- Covers and works six keys on the back of a prosthetic hand, and keeps water out.
- Datum: wrist axis; z toward the fingers, y toward the palm, x toward the thumb.
- Switch tops: y −10.1, at (±7.3, 54.2), (±6.4, 44.3), (±4.4, 34.4). Their board lies below, up to 29.6 mm wide, z 29.5 to 58, with its cable plug up to z 69.
- Lid under it: y −7, from z 22 up. Screw heads stand on it, 4 mm across and 0.5 mm high, at (±16, 25) and (21, 43). Frame beyond the lid's wrist edge: y −5.5, from z 20.5.
- Surrounding soft cover: opening 36 mm wide at z 30, 42 at z 48, 34 at z 63, arched to z 71.2. From z 29 up it has a rebate under its edge, 1.6 mm wide, y −8.5 to −7.
- Outside flush with the hand's back: y about −18.7 at z 37, −16.8 at z 59.
- Found by touch. Splashes, wipes.
- 300 a year.

Six separate buttons would mean six gaps to seal. One silicone keymat has none, and a simple press mould makes it at this volume.

Its outside continues the hand's back. Inside, a hollow with its roof at y −13.5 clears the board, and a second one clears the plug. Over each switch a 3 mm plunger hangs down to y −10.35. The 0.25 mm gap keeps a key from being held down by the fit.

Each key is outlined on three sides by a groove 1 mm wide and about 0.7 mm deep. A 0.9 mm deep dimple and a ridge along the outer edge let a finger find it unseen. Two shallow lines frame the field.

Round the edge, from z 29 up, a flange, about 1.4 mm wide and 1.5 mm thick, is bonded into the cover's rebate. At the wrist a lip reaches past the lid to the frame and is bonded there. These two alone don't close the board in: from the lip's end at z 21.8 to the flange, each side has a 0.1 mm gap to the cover, and left bare it lets a splash reach the lid and then the board. So the panel's sides are bonded to the cover's opening as well, from the wrist edge up to the flange, with silicone adhesive that fills the gap.

The part in build123d (millimetres):

```python
"""Panel. A rubber keymat: six keys, each ridged, and grooved on three sides over a plunger.
Its flange and, below that, its sides are bonded to the back cover, and its lip to the frame, which seals the keypad in."""

import functools
import math
from build123d import *

BREAK = 0.2
HEAD_D = 4
HEAD_H = 0.5
PALM_ROWS = [(20.5, -20, 20.5, -16.4, 15.4, 15, 10, 0, 2.3), (21.3, -23.2, 23.6, -17.8, 16.9, 18, 12, 0, 2.3),
             (24, -26.2, 25.6, -18.6, 17.8, 21, 14, 0, 2.3), (37, -33.4, 28.6, -18.7, 18, 26, 17, 0, 2.3),
             (48, -37.6, 30.7, -18, 17.3, 27, 15, 0, 2.3), (59, -40.7, 32, -16.8, 15.6, 24, 11, 0, 2.3),
             (70, -42.3, 32.8, -15, 13.8, 18, 7, 0.2, 2.7), (81, -43.3, 32.9, -13, 12.6, 12.5, 4.4, 1.7, 3.6),
             (92, -44.5, 32.9, -11.4, 11.9, 10, 3.4, 5.4, 3.8), (101, -45.7, 32.8, -10.6, 11.6, 9.4, 3, 7, 3.8),
             (111, -47, 32.6, -10.2, 11.3, 9.4, 3, 7, 3.8)]
WEBS = [(13.6, 96.4, 1.5), (-5.6, 95, 4), (-24.3, 87.4, 7.5)]
PANEL_POINTS = [(16.3, 18), (18, 30), (21, 48), (17, 63), (0, 71.2)]
PANEL_FLANGE, PANEL_LIP_H, PANEL_ROOF, PLUNGER_D, PLUNGER_GAP = 1.5, 1.3, -13.5, 3, 0.25
KEYS = [(7.3, 54.2), (6.4, 44.3), (4.4, 34.4)]  # x and z of the right-hand column
KEY_CORNERS = [(5.8, 13.3, 11.6, 4), (3.8, 10.8, 12.7, 5.8), (1.7, 8.4, 10.4, 3.4)]  # x, from the lower inner corner round to the upper
KEY_H, KEY_GROOVE, KEY_CORNER_R, DIMPLE_R, DIMPLE_DEPTH = 8.2, 1, 1.2, 1.8, 0.9
KEY_RIDGE_L, KEY_RIDGE_INSET = 4.4, 1.6
PANEL_RELIEF, RELIEF_W = [(10.6, 30), (12.2, 37), (13.7, 44), (14.9, 50), (14.9, 54.5), (13.3, 59)], 1.2
FRAME_BACK = -5.5
GASKET_T = 0.5
LID_T = 1
BOARD_T = 1
LID_Y = FRAME_BACK - GASKET_T
PANEL_SEAT = LID_Y - LID_T
KEYPAD_Y = PANEL_SEAT - GASKET_T
SWITCH_H = 1.6
LID_SCREWS = [(-16, 25), (16, 25), (-26, 41), (21, 43), (26, 80), (-8, 81.4), (-26, 73.8)]
KEYPAD_TOP = 58
KEYPAD_OUTLINE = [(-11, 29.5), (11, 29.5), (14.8, 36), (14.8, KEYPAD_TOP), (-14.8, KEYPAD_TOP), (-14.8, 36)]
WRIST_H = 20.5
LOW = (Align.CENTER, Align.CENTER, Align.MIN)


def on_palm(x, z, y):
    """A place on the frame whose Z points out of the palm."""
    return Pos(x, y, z) * Rot(-90, 0, 0)


def on_back(x, z, y):
    """A place on the frame whose Z points out of the back of the hand."""
    return Pos(x, y, z) * Rot(90, 0, 0)


def outline(*corners):
    """A polygon from corners (u, v) or (u, v, radius)."""
    turn = sum(a[0] * b[1] - a[1] * b[0] for a, b in zip(corners, corners[1:] + corners[:1]))
    with BuildSketch() as sketch:
        Polygon(*[corner[:2] for corner in corners[::1 if turn > 0 else -1]], align=None)
        for u, v, radius in (corner for corner in corners if len(corner) == 3):
            fillet(sketch.vertices().sort_by_distance((u, v, 0))[0], radius)
    return sketch.sketch


def window(u0, u1, v0, v1, radius=None):
    return outline(*[(u, v, radius) if radius else (u, v) for u, v in ((u0, v0), (u1, v0), (u1, v1), (u0, v1))])


def along_y(sketch, start, end):
    """A sketch in (x, z), extruded from one y to another."""
    with BuildPart() as prism:
        extrude(Plane.XZ.offset(-start) * sketch, end - start, dir=(0, 1, 0))
    return prism.part


def grown(sketch, amount):
    with BuildSketch() as larger:
        add(sketch)
        offset(amount=amount, kind=Kind.INTERSECTION)
    return larger.sketch


def even(rows, count):
    """Rows at even steps, on curves that pass through the given rows and never overshoot them."""
    steps = [math.hypot(b[0] - a[0], max(abs(v - u) for u, v in zip(a[1:4], b[1:4]))) for a, b in zip(rows, rows[1:])]
    rates = [[(v - u) / step for u, v in zip(a, b)] for a, b, step in zip(rows, rows[1:], steps)]
    inner = [[2 * p * q / (p + q) if p * q > 0 else 0 for p, q in zip(a, b)] for a, b in zip(rates, rates[1:])]
    slopes, spaced = [rates[0], *inner, rates[-1]], []
    for i in range(count):
        run, k = i * sum(steps) / (count - 1), 0
        while k < len(steps) - 1 and run > steps[k]:
            run, k = run - steps[k], k + 1
        t, h = run / steps[k], steps[k]
        spaced.append([(1 - t) ** 2 * ((1 + 2 * t) * a + t * h * p) + t * t * ((3 - 2 * t) * b + (t - 1) * h * q)
                       for a, b, p, q in zip(rows[k], rows[k + 1], slopes[k], slopes[k + 1])])
    return spaced


def section(back, front):
    """A closed section from two runs of points, which meet at the sides."""
    edges = []
    for run, way in ((back, -1), (front, 1)):
        tangents = [Vector(0, way * (run[1] - run[0]).length, 0), Vector(0, -way * (run[-1] - run[-2]).length, 0)]
        edges.append(Edge.make_spline(run, tangents, parameters=list(range(len(run))), scale=False))
    return Face(Wire(edges))


def palm_section(z, left, right, back, front, back_round, front_round, valley, front_fullness):
    widest = (z - WRIST_H) / 60

    def height(x, rounding, fullness=2.3):
        return (1 - max(0, 1 - min(x - left, right - x) / rounding) ** fullness) ** (1 / fullness) if left < x < right else 0

    def stations(anchors, count):
        return [a + (b - a) * (1 - math.cos(k * math.pi / count)) / 2
                for a, b in zip(anchors, anchors[1:]) for k in range(count)] + [anchors[-1]]

    clefts = sorted(x - (z - web) * math.tan(math.radians(lean)) for x, web, lean in WEBS)
    fanned = min(1, (right - left) / 74)
    dip = lambda x: valley * sum(math.exp((1.2 - math.hypot(x - cleft, 1.2)) / 2.4) for cleft in clefts)
    back_run = [Vector(x, widest + (back + dip(x) - widest) * height(x, back_round), z)
                for x in stations([left, *[cleft * fanned for cleft in clefts], right], 9)]
    front_run = [Vector(x, widest + (front - widest) * height(x, front_round, front_fullness), z) for x in stations([right, left], 28)]
    return section(back_run, front_run)


@functools.cache
def palm_skin():
    rows = even(PALM_ROWS, 73)
    with BuildPart() as body:
        loft([palm_section(*row) for row in rows[:4] + rows[4:8:2] + rows[8::4]])
    return body.part


def panel_outline(grow=0.0):
    right = [(x + grow, z) for x, z in PANEL_POINTS[:3]] + [(PANEL_POINTS[3][0] + 0.8 * grow, PANEL_POINTS[3][1] + 0.6 * grow)]
    with BuildSketch() as sketch:
        with BuildLine():
            arch = Spline(*right, (0, PANEL_POINTS[4][1] + grow), *[(-x, z) for x, z in reversed(right)])
            Line(arch @ 1, arch @ 0)
        make_face()
    return sketch.sketch


def panel_flange(grow):
    with BuildSketch() as flange:
        add(panel_outline(PANEL_FLANGE + grow))
        add(window(-40, 40, 29 - grow, 90), mode=Mode.INTERSECT)
    return along_y(flange.sketch, PANEL_SEAT - PANEL_FLANGE, PANEL_SEAT)


def key_places():
    return [(side * x, z) for x, z in KEYS for side in (-1, 1)]


def on_skin(x, z):
    """The point of the back of the hand that lies over x and z."""
    return palm_skin().find_intersection_points(Axis((x, -30, z), (0, 1, 0)))[0][0]


def skin_line(points, width, radius=None):
    """A round cord half sunk in the back of the hand: straight between rounded corners, or without a radius a smooth curve."""
    way = [on_skin(x, z) + Vector(0, BREAK, 0) for x, z in points]
    with BuildPart() as cord:
        with BuildLine() as path:
            FilletPolyline(*way, radius=radius) if radius else Spline(*way)
        with BuildSketch(Plane(path.wire() @ 0, z_dir=path.wire() % 0)):
            Circle(width / 2)
        sweep(path=path.wire())
    return cord.part


def panel_room():
    with BuildPart() as room:
        add(along_y(grown(outline(*KEYPAD_OUTLINE), 0.3), PANEL_ROOF, PANEL_SEAT))
        add(along_y(window(-4.5, 6, 50, 69.4, 2), PANEL_ROOF + 0.6, PANEL_SEAT))
        with Locations(*[on_back(x, z, PANEL_SEAT) for x, z in LID_SCREWS]):
            Cylinder(HEAD_D / 2 + 0.3, HEAD_H + 0.1, align=LOW)
        with Locations(*[on_palm(x, z, PANEL_ROOF) for x, z in key_places()]):
            Cylinder(PLUNGER_D / 2, KEYPAD_Y - BOARD_T - SWITCH_H - PLUNGER_GAP - PANEL_ROOF, align=LOW, mode=Mode.SUBTRACT)
    return room.part


def panel_lip():
    """Reaches past the lid's edge to the frame."""
    return along_y(panel_outline(-0.05) & window(-40, 40, WRIST_H, WRIST_H + PANEL_LIP_H), PANEL_SEAT, FRAME_BACK)


with BuildPart() as panel:
    add(along_y(panel_outline(-0.05), -25, PANEL_SEAT))
    add(palm_skin(), mode=Mode.INTERSECT)
    add(panel_flange(-0.1))
    add(panel_lip())
    for side in (-1, 1):
        add(skin_line([(side * x, z) for x, z in PANEL_RELIEF], RELIEF_W), mode=Mode.SUBTRACT)
        for (_, z), corners in zip(KEYS, KEY_CORNERS):
            edge = [(side * x, z + up * KEY_H / 2) for x, up in zip(corners, (-1, -1, 1, 1))]
            add(skin_line(edge, KEY_GROOVE, KEY_CORNER_R), mode=Mode.SUBTRACT)
            middle, slant = (corners[1] + corners[2]) / 2 - KEY_RIDGE_INSET, (corners[2] - corners[1]) / KEY_H
            add(skin_line([(side * (middle + slant * up), z + up) for up in (-KEY_RIDGE_L / 2, KEY_RIDGE_L / 2)], KEY_GROOVE))
    with Locations(*[on_skin(x, z) + Vector(0, DIMPLE_DEPTH - DIMPLE_R, 0) for x, z in key_places()]):
        Sphere(DIMPLE_R, mode=Mode.SUBTRACT)
    add(panel_room(), mode=Mode.SUBTRACT)

result = panel.part
```
